Design the front housing of a servo motor, which bolts to the machine and carries the main bearing. z is measured from the mounting face, forward positive.

1. Machine side: 130 mm square, pilot 110 h7 x 6, four 9 mm holes on a 145 mm circle. Nothing else may stand proud of the face outside the pilot.
2. Bearing 30 x 62 x 16, from z = -5 to -21. It is held from behind by a steel ring, 83 outside and 55 inside, with four M3 screws on a 71 mm circle.
3. Shaft seal 28 x 47 x 7, ahead of the bearing.
4. Frame: joint face at z = -19, register 121 mm and 5 deep, M6 threads at (33.5, 59) and at quarter turns.
5. Coil ends and their guides fill radii 43 to 56.5 from z = -13 rearward; stay 1 mm clear.
6. Load at the bearing: 1,650 N across and 482 N along. Peak torque 28.7 N m.
7. 20,000 a year.

A square plate, a bearing boss and a deep ring for the coil ends suit a die casting in A380 at this volume. Pilot, seats, spigot and joint face are then turned.

The M6 heads sit in notches 8 mm deep, which puts them 2 mm below the mounting face. The die parts at the notch floors. Pockets cored into the face keep the 12 mm plate from being solid, and the floor between seal hub and pilot is 4 mm thick. Eight ribs, 3.2 mm thick at the root, tie the bearing boss to the outer ring.

The bearing seat ends at z = -20.8, so the bearing stands 0.2 proud and the steel ring clamps it. The load of 1,650 N on 62 x 15.8 mm is only 1.7 MPa. The seal bore is 7.5 deep, which sinks the seal 0.5 below the pilot's end. The spigot is 120.98 across, for 0.02 of play. Beside the M6 holes about 1.5 mm of metal is left, the part's weak spot.

The part in CadQuery (millimetres):

```python
"""Front flange."""

import math
import cadquery as cq

STOCK = 0.5  # left on cast faces that are machined
DRAFT = 1
LEAD_IN = 0.5
NOSE = 0.4  # radius of turned inside corners
PITCH = {2: 0.4, 2.5: 0.45, 3: 0.5, 4: 0.7, 5: 0.8, 6: 1}
CLEARANCE = {2: 2.4, 2.5: 2.9, 3: 3.4, 6: 6.6}
DRILL_POINT = 140
SQUARE, ACROSS_CORNERS, EAR_R, EAR_BLEND, PLATE_T = 130, 165, 20, 0.8, 12
PILOT_D, PILOT_H = 110, 6
MOUNT_PCD, MOUNT_HOLE = 145, 9
HALF = SQUARE / 2
FRAME_FRONT = -19
TUBE_R = 64
RIB_IN, RIB_OUT, RIB_FOOT, STEP_IN, STEP_TOP = 27, 38.5, 50, 24.5, 61.8
BOLT = 6
BOLT_AT = (33.5, 59)
FRONT_REGISTER = 121
SPIGOT_L = 5
SPIGOT_PLAY = 0.02
COIL_ROOM_R = 58.7  # at the mouth of the coil room, 2.2 outside the coil ends and their guides
NOTCH_W, NOTCH_DEPTH, NOTCH_DRAFT = 12, 8, 5
POCKET, POCKET_R = [(24, 50), (24, 62.2, 1.5), (-43.5, 62.2, 2), (-43.5, 48, 5), (-52, 41, 1.5), (-45, 32)], 59.6  # cores out each side of the mounting face
RIB_POCKET, RIB_POCKET_Z, EAR_CORE = [(-29.8, 61.4, 1.5), (-35.8, 61.4, 1.5), (-35.8, 49.5, 1.5), (-29.8, 53, 1.5)], -16, (45.5, 59.2)
DISH_Z, DISH_R, HUB_R, FLANGE_FLOOR = 0.5, 50, 28, -3.5
FLANGE_FLOOR_R, FLANGE_BOSS_R, FLANGE_RIB_Z, WEB_T = 57, 34.7, -10.5, 3.2
SEAL_D = 47
SEAL_FLOOR = -1.5
SEAL_LIP_D = 43
FRONT_BEARING = (30, 62, 16)  # 6206 of the high-capacity series, the located one
FRONT_BEARING_Z = -5  # its front face
RETAINER_Z = FRONT_BEARING_Z - FRONT_BEARING[2]
FLANGE_BOSS_Z = RETAINER_Z + 0.2  # short of the narrowest bearing, so that the retainer clamps its outer ring
RETAINER_BORE = 55
RETAINER_SCREW_R = 35.5
RETAINER_THREAD = 8.5


def polar(radius, angle):
    return radius * math.cos(math.radians(angle)), radius * math.sin(math.radians(angle))


def pinwheel(point):
    x, y = point
    return [(x, y), (-y, x), (-x, -y), (y, -x)]


def tan(angle):
    return math.tan(math.radians(angle))


BOLT_HOLES = pinwheel(BOLT_AT)
MOUNT_HOLES = pinwheel(polar(MOUNT_PCD / 2, 45))
RETAINER_HOLES = pinwheel(polar(RETAINER_SCREW_R, 45))


def outline(corners, plane=cq.Plane.XY(), inset=0):
    """A face through corners (u, v), with its sides moved in by inset; a third number rounds that corner."""
    corners = list(corners)
    if sum(a[0] * b[1] - b[0] * a[1] for a, b in zip(corners, corners[1:] + corners[:1])) < 0:
        corners.reverse()
    points, rounds = [], []
    for before, corner, after in zip(corners[-1:] + corners[:-1], corners, corners[1:] + corners[:1]):
        point = cq.Vector(*corner[:2])
        a = (point - cq.Vector(*before[:2])).normalized()
        b = (cq.Vector(*after[:2]) - point).normalized()
        point = point + cq.Vector(-a.y - b.y, a.x + b.x) * (inset / (1 + a.dot(b)))
        points.append(point)
        if len(corner) == 3:
            # outside corners get sharper further in, inside corners rounder
            rounds.append((point, corner[2] - math.copysign(inset, a.x * b.y - a.y * b.x)))
    face = cq.Face.makeFromWires(cq.Wire.makePolygon(points, close=True))
    for point, radius in rounds:
        vertex = min(face.Vertices(), key=lambda v: (v.Center() - point).Length)
        face = face.fillet2D(radius, [vertex])
    return face.moved(cq.Location(plane))


def disc(radius):
    return cq.Face.makeFromWires(cq.Wire.makeCircle(radius, cq.Vector(0, 0, 0), cq.Vector(0, 0, 1)))


def revolved(*corners):
    """A round piece from half of its section, as (radius, z)."""
    face = outline(corners, cq.Plane.XZ())
    return cq.Workplane(obj=cq.Solid.revolve(face, 360, cq.Vector(0, 0, 0), cq.Vector(0, 0, 1)))


def around(piece, count=4):
    """Copies of a piece, evenly spaced round z."""
    copies = [piece.val().rotate(cq.Vector(0, 0, 0), cq.Vector(0, 0, 1), 360 / count * i) for i in range(count)]
    return cq.Workplane(obj=cq.Compound.makeCompound(copies))


def cones(points, z, radius, top, top_radius):
    """Upright cones on the points, from z to top."""
    return cq.Workplane(obj=cq.Compound.makeCompound(
        [cq.Solid.makeCone(radius, top_radius, top - z, cq.Vector(x, y, z)) for x, y in points]))


def drafted(profile, z, length, angle=DRAFT, edge=0):
    """A prism up or down from z, whose walls lean in by the draft angle; edge rounds its far end.

    profile(inset) gives its cross-section with the walls moved in by inset.
    """
    near = profile(0).translate(cq.Vector(0, 0, z))
    far = profile(abs(length) * tan(angle)).translate(cq.Vector(0, 0, z + length))
    prism = cq.Workplane(obj=cq.Solid.makeLoft([near.outerWire(), far.outerWire()], True))
    if edge:
        prism = prism.faces(">Z" if length > 0 else "<Z").edges().fillet(edge)
    return prism


def tap_drill(d, thread):
    """Diameter and full depth of the hole under a blind thread."""
    return d - PITCH[d], thread + 2 * PITCH[d]


def tapped(d, thread):
    """What a blind tapped hole takes away, from z = 0 down."""
    core, depth = tap_drill(d, thread)
    r, mouth = d / 2, 0.2
    return revolved((0, 0), (r + mouth, 0), (r, -mouth), (r, -thread), (core / 2, -thread), (core / 2, -depth), (0, -depth - core / 2 / tan(DRILL_POINT / 2)))


def spigot_profile(register, joint, way):
    """A spigot with its lead-in, from its end to the joint face at z = joint; it points along way."""
    r, end = (register - SPIGOT_PLAY) / 2, joint + way * SPIGOT_L
    return [(r - LEAD_IN, end), (r, end - way * LEAD_IN), (r, joint, NOSE)]


def plate(inset):
    """The square plate with its rounded ears."""
    square = outline([(-HALF, -HALF), (HALF, -HALF), (HALF, HALF), (-HALF, HALF)], inset=inset)
    face = square.intersect(disc(ACROSS_CORNERS / 2 - inset)).Faces()[0]
    return face.fillet2D(EAR_R - inset, face.Vertices())


def ribbed_tube(inset):
    """The outline that the flange shares with the frame."""
    rib = [(STEP_IN, RIB_FOOT), (RIB_OUT, RIB_FOOT), (RIB_OUT, HALF, 0.5), (RIB_IN, HALF, 0.5), (RIB_IN, STEP_TOP, 0.5), (STEP_IN, STEP_TOP, 0.5)]
    pair = [outline(rib, inset=inset), outline([(-u, *rest) for u, *rest in rib], inset=inset)]
    ribs = [face.rotate(cq.Vector(0, 0, 0), cq.Vector(0, 0, 1), 90 * side) for side in range(4) for face in pair]
    radius = TUBE_R - inset
    face = disc(radius).fuse(*ribs).clean().Faces()[0]
    roots = [v for v in face.Vertices() if abs(math.hypot(v.X, v.Y) - radius) < 0.001 and min(abs(v.X), abs(v.Y)) > 1]
    return face.fillet2D(1.3 + inset, roots)


def pocket(inset):
    """The pocket between the pilot and a side of the plate."""
    face = outline(POCKET, inset=inset).cut(disc(POCKET_R + inset)).Faces()[0]
    return face.fillet2D(1.2 - inset, sorted(face.Vertices(), key=lambda v: math.hypot(v.X, v.Y))[:2])


def rib_pocket(inset):
    return outline(RIB_POCKET, inset=inset)


def web(inner, outer, top, floor):
    """A cast rib along x, which stands on the floor with rounded roots and narrows toward its top."""
    half, sunk = WEB_T / 2, floor + math.copysign(1, floor - top)
    side = [(half + 1, sunk), (half + 1, floor), (half, floor, 0.8), (half - abs(top - floor) * tan(3), top, 0.6)]
    face = outline(side + [(-y, *rest) for y, *rest in side[::-1]], cq.Plane.YZ(origin=(inner, 0, 0)))
    return cq.Workplane(obj=cq.Solid.extrudeLinear(face, cq.Vector(outer - inner, 0, 0)))


def is_ear_root(edge):
    """Whether the edge runs where the tube and its ribs meet the back of an ear."""
    centre = edge.Center()
    x, y = abs(centre.x), abs(centre.y)
    return abs(centre.z + PLATE_T) < 0.01 and min(x, y) > RIB_OUT - 0.5 and math.hypot(x, y) < 72


def flange_casting():
    """The front flange as it leaves the die, which parts at the floor of the screw notches."""
    parting, top, end = -NOTCH_DEPTH, PILOT_H + STOCK, FRAME_FRONT - SPIGOT_L - STOCK
    pilot, spigot, seat = PILOT_D / 2 + STOCK, FRONT_REGISTER / 2 + STOCK, FRONT_BEARING[1] / 2 - STOCK
    seal, lip, boss_end = SEAL_D / 2 - STOCK, SEAL_LIP_D / 2 - STOCK, FLANGE_BOSS_Z - STOCK
    flange = drafted(plate, parting, STOCK - parting, edge=1.6)
    flange = flange.union(drafted(plate, parting, -PLATE_T - parting, edge=EAR_BLEND))
    flange = flange.union(drafted(ribbed_tube, parting, FRAME_FRONT - STOCK - parting))
    flange = flange.edges().filter(is_ear_root).fillet(EAR_BLEND)
    # pilot, seal hub and spigot
    flange = flange.union(revolved((0, 0), (pilot + 2, 0), (pilot + 2, STOCK), (pilot + 0.2, STOCK, 0.8), (pilot, top), (0, top)))
    flange = flange.union(revolved((0, FRAME_FRONT), (spigot + 2, FRAME_FRONT), (spigot + 2, FRAME_FRONT - STOCK), (spigot + 0.2, FRAME_FRONT - STOCK, 0.8), (spigot, end), (0, end)))
    flange = flange.cut(revolved((HUB_R - 0.5, top), (HUB_R + 0.5, DISH_Z, 1.5), (DISH_R - 0.5, DISH_Z, 1.5), (DISH_R + 0.5, top)))
    # room for the coil ends, round the bearing boss
    flange = flange.cut(revolved((0, end), (0, boss_end), (FLANGE_BOSS_R - 0.4, boss_end), (FLANGE_BOSS_R + 0.3, FLANGE_FLOOR, 1.5), (FLANGE_FLOOR_R, FLANGE_FLOOR, 2), (COIL_ROOM_R, end)))
    flange = flange.union(around(web(FLANGE_BOSS_R - 2, COIL_ROOM_R, FLANGE_RIB_Z, FLANGE_FLOOR), 8))
    flange = flange.union(cones(RETAINER_HOLES, boss_end, 3.6, FLANGE_FLOOR + 1, 4.2))
    flange = flange.cut(revolved((0, top), (seal, top), (seal - 0.3, SEAL_FLOOR + STOCK, 0.6), (lip, SEAL_FLOOR + STOCK), (lip - 0.2, FRONT_BEARING_Z + 0.5), (RETAINER_BORE / 2 - 1, FRONT_BEARING_Z + 0.5, 0.6),
                                 (RETAINER_BORE / 2 - 0.9, FRONT_BEARING_Z - STOCK), (seat - 0.3, FRONT_BEARING_Z - STOCK, 0.8), (seat + 0.2, boss_end), (0, boss_end)))
    # notches for the screw heads, and cored holes
    mouth = NOTCH_W + 2 * (STOCK - parting) * tan(NOTCH_DRAFT)
    notch = (
        cq.Workplane("XY", origin=(BOLT_AT[0], BOLT_AT[1] + NOTCH_W / 2, parting))
        .slot2D(2 * NOTCH_W, NOTCH_W, 90)
        .workplane(offset=STOCK - parting)
        .slot2D(NOTCH_W + mouth, mouth, 90)
        .loft(ruled=True)
    )
    flange = flange.cut(around(notch))
    flange = flange.cut(around(drafted(pocket, STOCK, parting - STOCK, 2.5, edge=0.6)))
    flange = flange.cut(around(drafted(rib_pocket, STOCK, RIB_POCKET_Z - STOCK, 2.5, edge=0.6)))
    flange = flange.cut(cones(pinwheel(EAR_CORE), parting, 1.8, STOCK, 2.3))
    flange = flange.cut(cones(MOUNT_HOLES, parting, MOUNT_HOLE / 2 - 0.8, STOCK, MOUNT_HOLE / 2 - 0.3))
    flange = flange.cut(cones(MOUNT_HOLES, -PLATE_T, MOUNT_HOLE / 2 - 0.4, parting, MOUNT_HOLE / 2 - 0.8))
    return flange.cut(cones(BOLT_HOLES, FRAME_FRONT - STOCK, BOLT / 2, parting, BOLT / 2 - 0.6))


PILOT_PROFILE = [(PILOT_D / 2 - 0.01 - LEAD_IN, PILOT_H), (PILOT_D / 2 - 0.01, PILOT_H - LEAD_IN), (PILOT_D / 2 - 0.01, 0, NOSE)]
SEAL_BORE = [(SEAL_D / 2 + 0.4, PILOT_H), (SEAL_D / 2, PILOT_H - 1.1), (SEAL_D / 2, SEAL_FLOOR, NOSE), (SEAL_LIP_D / 2, SEAL_FLOOR)]
FRONT_SEAT = [(FRONT_BEARING[1] / 2 + LEAD_IN, FLANGE_BOSS_Z), (FRONT_BEARING[1] / 2, FLANGE_BOSS_Z + LEAD_IN), (FRONT_BEARING[1] / 2, FRONT_BEARING_Z, NOSE),
              (RETAINER_BORE / 2, FRONT_BEARING_Z), (RETAINER_BORE / 2, FRONT_BEARING_Z + 1, NOSE), (SEAL_LIP_D / 2, FRONT_BEARING_Z + 1)]
FRONT_SPIGOT = spigot_profile(FRONT_REGISTER, FRAME_FRONT, -1)

far, end = ACROSS_CORNERS, FRAME_FRONT - SPIGOT_L
flange = flange_casting().intersect(
    revolved((far, 0), *PILOT_PROFILE[::-1], *SEAL_BORE, *FRONT_SEAT[::-1], (DISH_R, FLANGE_BOSS_Z), (DISH_R, end), *FRONT_SPIGOT, (far, FRAME_FRONT))
)
flange = flange.cut(cq.Workplane("XY").pushPoints(MOUNT_HOLES).circle(MOUNT_HOLE / 2).extrude(-(PLATE_T + 1)))
flange = flange.cut(cq.Workplane("XY").pushPoints(BOLT_HOLES).circle(CLEARANCE[BOLT] / 2).extrude(-(1 - FRAME_FRONT)))
retainer_hole = tapped(3, RETAINER_THREAD).rotate((0, 0, 0), (1, 0, 0), 180)
for x, y in RETAINER_HOLES:
    flange = flange.cut(retainer_hole.translate((x, y, FLANGE_BOSS_Z)))

result = flange
```
